Some of the screws that close a robot's left upper arm lie on its outer side, which needs a neat removable cover. From the shoulder's centre, with x outward, y back and z up the arm, the arm is a ball of 41 mm radius that tapers to 38 mm at z −200, with a 0.5 mm cloth sleeve over it, on the outer side from about z −11 down to z −175. It has two sockets along x for 2.9 mm tapping screws, both at y 12: a round one 9.5 mm wide at z 0 with its floor at x 36, and one at z −184, floor at x 33, drawn out by 0.5 mm each way along z. A fixed shoulder cap of 44 mm inner radius, with a saddle 37 mm across and a flat wall beside the chest, 36.5 mm inward of the shoulder's centre, stays put while the arm rises to 78°; 50 a year.

The cover must come off quickly, go back in the same place and pass under the cap. It is a single curved shell of sintered PA12, painted white, on two screws.

The outside lies 2 mm above the arm, at 43 mm radius, so it clears the cap's dome by 1 mm. Over the sleeve the inside is relieved to 0.74 mm above the arm. The cloth isn't pinched, and about 1.3 mm of wall remains there.

Two 9 mm spigots enter the sockets. The upper one places the panel. The lower screw hole is a slot with 0.5 mm each way, so printing errors over the 184 mm don't strain it. The heads are sunk, with 2 mm of nylon under them.

A 49 mm channel in the top edge leaves 6 mm on each side of the saddle when the arm is up. Its width is set by the cap's flat wall, from which its rim then stays 36.5 − √(43² − 24.5²) = 1.2 mm. A 47 mm channel would clear the saddle too, but its rim would come within 0.5 mm of the wall, and the upper spigot's play of 0.25 mm and printing errors can use that up. A raised oval on the front adds only 0.7 mm and still passes the cap.

The model, in CadQuery:

```python
"""Left arm panel."""

import math
import cadquery as cq

BOND = 0.12  # gap under the panel, and on each side of the cloth
ARM_SEAM = 196
SHOULDER_R = 41
ARM_SEAM_R = 38
ARM_PANEL, PANEL_T = ((0.5, 50), (0.5, -24), (15, -60), (13, -116), (21, -168), (33, -195), (60, -195), (60, 50)), 2
PANEL_SCREWS, PANEL_SPIGOT_D, PANEL_GRIP = ((38, 12, 0), (35, 12, -184)), 9, 2  # where their heads bear, above and below the sleeve
PANEL_FLOAT = 0.5  # the upper spigot places the panel; the lower one has so much room each way in a slot
CLOTH = 0.5
SLEEVE_END = 160  # straight down from the shoulder's centre, with the arm ROLL_POSE degrees out
SHOULDER_OVAL, SHOULDER_SLIT = ((22, -16), (33, -16), (33, -48), (22, -48)), ((26.5, -22), (28.5, -22), (28.5, -42), (26.5, -42))
ROLL_END = 78
ROLL_POSE = 14


def sin(degrees):
    return math.sin(math.radians(degrees))


def cos(degrees):
    return math.cos(math.radians(degrees))


def prism(points, a, b, r):
    """An outline on the XZ plane, from a to b along the plane's normal, its corners rounded by r where the sides leave room."""
    points, ends = [cq.Vector(*p) for p in points], []
    for p, q, n in zip(points[-1:] + points, points, points[1:] + points[:1]):
        u, v = (p - q).normalized(), (n - q).normalized()
        back = min(r / math.tan(u.getAngle(v) / 2), 0.48 * (p - q).Length, 0.48 * (n - q).Length)
        ends.append((q + u * back, q + v * back))
    profile = cq.Workplane("XZ").workplane(offset=a).moveTo(ends[0][1].x, ends[0][1].y)
    for start, end in ends[1:] + ends[:1]:
        profile = profile.lineTo(start.x, start.y).tangentArcPoint((end.x, end.y), relative=False)
    return profile.close().extrude(b - a)


def upper_arm_form(grow=0.0):
    """A ball at the origin and the cone that touches it and a smaller ball length below, down to that ball's centre."""
    length = ARM_SEAM + 4
    r0, r1 = SHOULDER_R + grow, ARM_SEAM_R + grow
    s = (r0 - r1) / length
    c = math.sqrt(1 - s * s)
    return (
        cq.Workplane("XZ")
        .moveTo(0, r0)
        .threePointArc((-r0 * cos(45), r0 * sin(45)), (-r0 * c, -r0 * s))
        .lineTo(-r1 / c, -length)
        .lineTo(0, -length)
        .close()
        .revolve(360, (0, 0, 0), (0, 1, 0))
    )


def screw_plane(screw, start):
    x, y, z = screw
    return cq.Workplane("YZ", origin=(x - start, y, z))


def panel_spigots(d, start=PANEL_GRIP):
    upper, lower = (screw_plane(p, start).circle(d / 2).extrude(start + 10) for p in PANEL_SCREWS)
    return upper.union(lower)


def panel_sockets(d, start=PANEL_GRIP):
    """A round one above, and one below that is drawn out along the arm."""
    upper = screw_plane(PANEL_SCREWS[0], start).circle(d / 2).extrude(start + 10)
    lower = screw_plane(PANEL_SCREWS[1], start).slot2D(d + 2 * PANEL_FLOAT, d, 90).extrude(start + 10)
    return upper.union(lower)


def make_left_arm_panel():
    """It is screwed to the back shell over the sleeve. With cap and panel off and the sleeve unzipped, every screw of the shells lies open."""
    panel = upper_arm_form(PANEL_T).intersect(prism(ARM_PANEL, -60, 60, 25))
    oval = (
        upper_arm_form(PANEL_T + 0.7)
        .intersect(prism(SHOULDER_OVAL, 0, 60, 5.2))
        .cut(prism(SHOULDER_SLIT, -1, 60, 0.9))
    )
    sleeve = (
        cq.Workplane("XY", origin=(0, 0, -SLEEVE_END - 1))
        .box(198, 120, SLEEVE_END + 2, centered=(True, True, False))
        .rotate((0, 0, 0), (0, 1, 0), ROLL_POSE)
    )
    saddle = (
        cq.Workplane(cq.Plane(origin=(0, 0, 0), xDir=(sin(ROLL_END), 0, cos(ROLL_END)), normal=(-cos(ROLL_END), 0, sin(ROLL_END))))
        .circle(49 / 2)
        .extrude(70)
    )
    return (
        panel.union(oval, clean=False)
        .cut(upper_arm_form(BOND).cut(panel_spigots(PANEL_SPIGOT_D)), clean=False)
        .cut(upper_arm_form(CLOTH + 2 * BOND).intersect(sleeve), clean=False)
        .cut(saddle, clean=False)  # room for the cap's saddle with the arm raised; its rim stays 1.2 off the cap's flat wall
        .cut(panel_sockets(3.3, PANEL_GRIP + 1), clean=False)
        .cut(panel_sockets(6, 0), clean=False)
    )


result = make_left_arm_panel()
```
